Loose turns must not leave a small winch drum. Design its guard, which also carries the line's feed. Five a year; salt spray.

Datum: the drum's centre, z along its axis, y up.
- Drum: 268 diameter, 18.3 wide. It slides in from +z after the guard is fitted.
- Line: 4 mm, wound to radii of 72 to 128, running to the nip at x 98, y -155. Its 15 mm plug must pass.
- Support: an upright plate, x -6 to 6, top at y -140, with screws through it at y -165, z ±8.
- Sheave: 24 diameter, on an 8 wide race with 5 bore, at x 86.5, y -155, z 0.
- Feed motor: shaft at x 117, y -155; face at z 19; 12 mm boss; three M3 on a 31 circle centred 7 above the shaft, one of them straight above it. Its roller presses line and sheave with 15 N.
- Room: above the axis, 143 around it; below, out to a canister at x 143 and down to the deck at y -190.

Hoop, foot and feed plate meet in three planes, and only five are needed, so the guard is printed in one piece in PA12.

The hoop stands 1.5 mm off the drum's flanges, less than half the line's thickness, so no turn slips between. It is 3 mm thick and reaches a radius of 138.5 mm. A 7 mm lip closes it behind the drum; the front stays open so that the drum slides in.

The line crosses the hoop between 31 and 49 degrees below the horizontal, depending on the layer. The mouth runs from 25 to 57 degrees and is 16 mm wide, which also passes the plug.

Sheave and feed motor sit on the same 5 mm front plate. The 15 N between them stays within that plate. Their distance of 30.5 mm has 0.4 mm of play either way, 0.25 at the sheave's bolt and 0.15 at the motor's boss. The tyre is squeezed by only 1 mm, so the 15 N could become anything from about 9 to 21 N. The sheave's bolt is therefore tightened last, before the line is in, with a 0.5 mm feeler gauge between sheave and roller. A conical boss carries the sheave back to the line's plane.

The foot is 16 mm thick, so two tapping screws from the support find enough depth.

The part in CadQuery (millimetres):

```python
"""Drum guard."""

import math
import cadquery as cq

CLEAR = {2: 2.4, 2.2: 2.6, 2.5: 2.7, 2.9: 3.2, 3: 3.4, 3.5: 4, 4: 4.5, 4.2: 4.5, 5: 5.5, 6: 6.6}
PILOT = {2.2: 1.7, 2.9: 2.2, 3.5: 2.7, 4.2: 3.3}  # for tapping screws
WINCH_Z = 190
TETHER_D = 4
TETHER_LAYERS = 14
DRUM_D = 268
DRUM_CORE_D = 140
DRUM_PLAY = 0.3
COIL_R = DRUM_CORE_D / 2 + TETHER_LAYERS * TETHER_D
CHEEK_T = 12
STAY_H = 50
STAY_Y = STAY_H / 2 - WINCH_Z
LINE_X, FEED_Y = (DRUM_CORE_D / 2 + COIL_R) / 2, -155  # the nip, over the line's hole in the deck; the fleet angle is 1.4 to 1.8 degrees
HOOP_GAP, HOOP_T, HOOP_BACK, HOOP_FRONT, HOOP_LIP, HOOP_MOUTH = 1.5, 3, -14, 10, 7, (-57, -25)  # the guard keeps loose turns between the drum's flanges
HOOP_R, HOOP_FOOT_T, HOOP_SCREWS = DRUM_D / 2 + HOOP_GAP, 16, 16
HOOP_MOUTH_W = 16  # the tether's plug passes through it
SHEAVE_D = 24
SHEAVE_GROOVE = 2.5
SHEAVE_RACE_D = 9
SHEAVE_RACE_W = 8
ROLLER_D = 36
ROLLER_SQUEEZE = 1
SHEAVE_X, ROLLER_X = LINE_X - (SHEAVE_D + TETHER_D) / 2 + SHEAVE_GROOVE, LINE_X + (ROLLER_D + TETHER_D) / 2 - ROLLER_SQUEEZE
FEED_Z, FEED_PLATE_T, FEED_MARGIN = 19, 5, 21
FEED_OFF = 7
FEED_CIRCLE = 31
FEED_BOSS_D = 12
BOTH = (1, -1)


def polar(radius, angle):
    return radius * math.cos(math.radians(angle)), radius * math.sin(math.radians(angle))


def ear_holes(apart, x, y, turn=0):
    """The two screws of a unit that stands there."""
    return [(x + dx, y + dy) for s in BOTH for dx, dy in [polar(s * apart / 2, turn)]]


HOOP_HOLES = ear_holes(HOOP_SCREWS, 0, 0)  # in the support
FEED_HOLES = [(x, y - FEED_OFF) for a in (30, 150, 270) for x, y in [polar(FEED_CIRCLE / 2, a)]]


def make_drum_guard():
    """A hoop round the drum's flanges, on a foot at the support; its front plate carries the feed motor and the sheave."""
    outside, foot, low, end = HOOP_R + HOOP_T, CHEEK_T / 2, FEED_Y - FEED_MARGIN, ROLLER_X + FEED_MARGIN
    back, stay_top, last = FEED_Z - FEED_PLATE_T, STAY_Y + STAY_H / 2, polar(outside - 1, HOOP_MOUTH[1] + 5)
    nearest = cq.selectors.NearestToPointSelector

    plate_top = FEED_Y + 2 * FEED_MARGIN
    plate_mid = (back + FEED_Z) / 2
    plate = (
        cq.Workplane("XY", origin=(0, 0, back))
        .polyline([(foot, low), (end, low), (end, plate_top), last, (foot, last[1])])
        .close()
        .extrude(FEED_PLATE_T)
        .edges(nearest((end, plate_top, plate_mid)))
        .fillet(30)
        .edges(nearest((end, low, plate_mid)))
        .fillet(10)
    )
    support = (
        cq.Workplane("XY", origin=(0, 0, HOOP_BACK))
        .polyline([
            (foot, low), (foot + HOOP_FOOT_T, low), (foot + HOOP_FOOT_T, 0),
            (-foot, 0), (-foot, stay_top), (foot, stay_top),
        ])
        .close()
        .extrude(FEED_Z - HOOP_BACK)
        .edges(nearest((foot + HOOP_FOOT_T, low, (HOOP_BACK + FEED_Z) / 2)))
        .fillet(3)
    )

    # the hoop stands up to the plate only between the foot and the plate's end; its seam lies inside the foot
    above = (
        cq.Workplane("XY", origin=(0, 0, HOOP_FRONT))
        .polyline([
            (0, 0), (2 * last[0], 2 * last[1]), (2 * HOOP_R, 2 * HOOP_R),
            (-2 * HOOP_R, 2 * HOOP_R), (-2 * HOOP_R, -2 * HOOP_R), (0, -2 * HOOP_R),
        ])
        .close()
        .extrude(FEED_Z)
    )
    hoop = (
        cq.Workplane("XY", origin=(0, 0, HOOP_BACK))
        .circle(outside)
        .extrude(FEED_Z - HOOP_BACK)
        .rotate((0, 0, 0), (0, 0, 1), -85)
        .cut(above)
    )
    drum = cq.Workplane("XY", origin=(0, 0, HOOP_BACK + HOOP_T)).circle(HOOP_R).extrude(2 * FEED_Z)
    opening = cq.Workplane("XY").circle(HOOP_R - HOOP_LIP).extrude(2 * FEED_Z, both=True)
    mouth = (
        cq.Workplane("XY")
        .polyline([(0, 0), *[polar(2 * HOOP_R, a) for a in HOOP_MOUTH]])
        .close()
        .extrude(HOOP_MOUTH_W / 2, both=True)
    )
    sheave_post = cq.Workplane(obj=cq.Solid.makeCone(
        SHEAVE_RACE_D / 2 - 0.3, 10, back - SHEAVE_RACE_W / 2,
        pnt=cq.Vector(SHEAVE_X, FEED_Y, SHEAVE_RACE_W / 2),
    ))
    guard = hoop.union(support).union(plate).cut(drum).cut(opening).cut(mouth).union(sheave_post)

    sheave_hole = cq.Workplane("XY").center(SHEAVE_X, FEED_Y).circle(CLEAR[5] / 2).extrude(2 * FEED_Z)
    boss_hole = cq.Workplane("XY").center(ROLLER_X, FEED_Y).circle((FEED_BOSS_D + DRUM_PLAY) / 2).extrude(2 * FEED_Z)
    feed_holes = (
        cq.Workplane("XY")
        .pushPoints([(ROLLER_X + x, FEED_Y - y) for x, y in FEED_HOLES])
        .circle(CLEAR[3] / 2)
        .extrude(2 * FEED_Z)
    )
    foot_holes = (
        cq.Workplane("YZ", origin=(foot, 0, 0))
        .pushPoints([(STAY_Y, z) for z, _ in HOOP_HOLES])
        .circle(PILOT[4.2] / 2)
        .extrude(HOOP_FOOT_T)
    )
    return guard.cut(sheave_hole).cut(boss_hole).cut(feed_holes).cut(foot_holes)


result = make_drum_guard()
```
